A small petrol tank hangs behind a fogger's case and needs protection from knocks on its open sides. Places count from the tank's upright middle line, heights from the cage floor's underside.

- Tank: translucent plastic, 56 mm across and 130 mm lengthways, 10 mm radius on all edges, standing from 4 to 191 mm. It weighs 1.2 kg full and lifts out upward. Its neck and hose ports are on top.
- Case: flat rear face 67 mm ahead, left edge 13 mm to the right. Two M4 nuts in it lie 36.5 mm to the right, at heights 45 and 160 mm.
- Grommets with 24 mm flanges on that face are centred 55.5 mm to the right, at heights 20 and 70 mm.
- A separate floor closes the bottom and, with its upright wall 30 mm to the right, that side. It is welded to this part.
- The fuel level must be seen from the left, and air must pass.
- Splashes and 3 g jolts; 120 a year.

Three sides are open, so one strip bent round them does the job: front, left and back, from a single blank of 1 mm stainless 304. It needs two bends, with 10 mm inside radius to follow the tank's corners. The tank has 1 mm of play all round.

The front wall runs on behind the case to 43 mm right of the middle, just short of the grommets' flanges. It carries two 4.5 mm holes for the M4 screws. At 180 mm high the cage ends 11 mm below the tank's top, which leaves neck and ports free. It gives fingers no hold on the tank's sides, as the top edge's radius takes 10 of those 11 mm; the tank is lifted by its neck.

The left side has two columns of nine slanted slots for air, and an upright slot of 48 × 8 mm that shows the level from 114 to 162 mm. Below that, the level is seen through the slanted slots, which overlap in height and reach down to 12 mm. Six wider slots open the back. All are cut with the outline, so they add little cost. After welding to the floor, the cage is plated.

The part in FreeCAD (millimetres):

```python
"""Fuel cage. X runs to the right, Y ahead and Z up; the tank's middle line stands at X = -105, Y = -197, and the floor's underside lies at Z = 500."""

import math

import FreeCAD as App
import Part
from FreeCAD import Vector

SIDES = (-1, 1)
CLEAR = {3: 3.4, 4: 4.5, 5: 5.5, 6: 6.6, 8: 9, 10: 11, 12: 12.5}  # holes for screws
CASE_BACK = -130
CAGE_LEFT, CAGE_RIGHT, CAGE_BACK, CAGE_Z, CAGE_H, CAGE_T, CAGE_R = -135, -75, -264, 500, 180, 1, 10
CAGE_SCREWS = [(-68.5, z) for z in (545, 660)]


def bent(inset, r):
    """Edges of the cage's bent line, inset from its outside, with the radius r at the bends."""
    start, end = CAGE_SCREWS[0][0] + 6.5, CAGE_RIGHT
    left, front, back = CAGE_LEFT + inset, CASE_BACK - inset, CAGE_BACK + inset
    k = r * (1 - math.sqrt(0.5))
    a, b = Vector(start, front, CAGE_Z), Vector(left + r, front, CAGE_Z)
    c, d = Vector(left, front - r, CAGE_Z), Vector(left, back + r, CAGE_Z)
    e, f = Vector(left + r, back, CAGE_Z), Vector(end, back, CAGE_Z)
    return [
        Part.LineSegment(a, b).toShape(),
        Part.Arc(b, Vector(left + k, front - k, CAGE_Z), c).toShape(),
        Part.LineSegment(c, d).toShape(),
        Part.Arc(d, Vector(left + k, back + k, CAGE_Z), e).toShape(),
        Part.LineSegment(e, f).toShape(),
    ]


def slot(middle, along, way, length, width):
    """Slot through the sheet, with its overall length along one direction and its depth along way."""
    r = width / 2
    half = along * (length / 2 - r)
    side = way.cross(along) * r
    tip = along * r
    a, b = middle - half, middle + half
    wire = Part.Wire([
        Part.LineSegment(a - side, b - side).toShape(),
        Part.Arc(b - side, b + tip, b + side).toShape(),
        Part.LineSegment(b + side, a + side).toShape(),
        Part.Arc(a + side, a - tip, a - side).toShape(),
    ])
    return Part.Face(wire).extrude(way * CAGE_T)


CAGE_MIDDLE = ((CAGE_LEFT + CAGE_RIGHT) / 2, (CASE_BACK + CAGE_BACK) / 2)

outer = bent(0, CAGE_R + CAGE_T)
inner = bent(CAGE_T, CAGE_R)
front_end = Part.LineSegment(
    Vector(CAGE_SCREWS[0][0] + 6.5, CASE_BACK - CAGE_T, CAGE_Z),
    Vector(CAGE_SCREWS[0][0] + 6.5, CASE_BACK, CAGE_Z),
).toShape()
back_end = Part.LineSegment(
    Vector(CAGE_RIGHT, CAGE_BACK, CAGE_Z),
    Vector(CAGE_RIGHT, CAGE_BACK + CAGE_T, CAGE_Z),
).toShape()
section = Part.Face(Part.Wire(outer + [back_end] + inner[::-1] + [front_end]))
cage = section.extrude(Vector(0, 0, CAGE_H))

cuts = []
for s in SIDES:
    angle = math.radians(s * 30)
    along = Vector(0, math.cos(angle), math.sin(angle))
    for k in range(9):
        middle = Vector(CAGE_LEFT, CAGE_MIDDLE[1] + s * 29, CAGE_Z + 24 + 16.5 * k)
        cuts.append(slot(middle, along, Vector(1, 0, 0), 42, 5))
level = Vector(CAGE_LEFT, CAGE_MIDDLE[1], CAGE_Z + CAGE_H - 42)
cuts.append(slot(level, Vector(0, 0, 1), Vector(1, 0, 0), 48, 8))  # shows the petrol's level

for k in range(6):
    middle = Vector(CAGE_MIDDLE[0] + 5, CAGE_BACK, CAGE_Z + 30 + 24 * k)
    cuts.append(slot(middle, Vector(1, 0, 0), Vector(0, 1, 0), 34, 9))

for x, z in CAGE_SCREWS:
    cuts.append(Part.makeCylinder(CLEAR[4] / 2, CAGE_T + 2, Vector(x, CASE_BACK + 1, z), Vector(0, -1, 0)))

result = cage.cut(cuts)
Part.show(result)
```
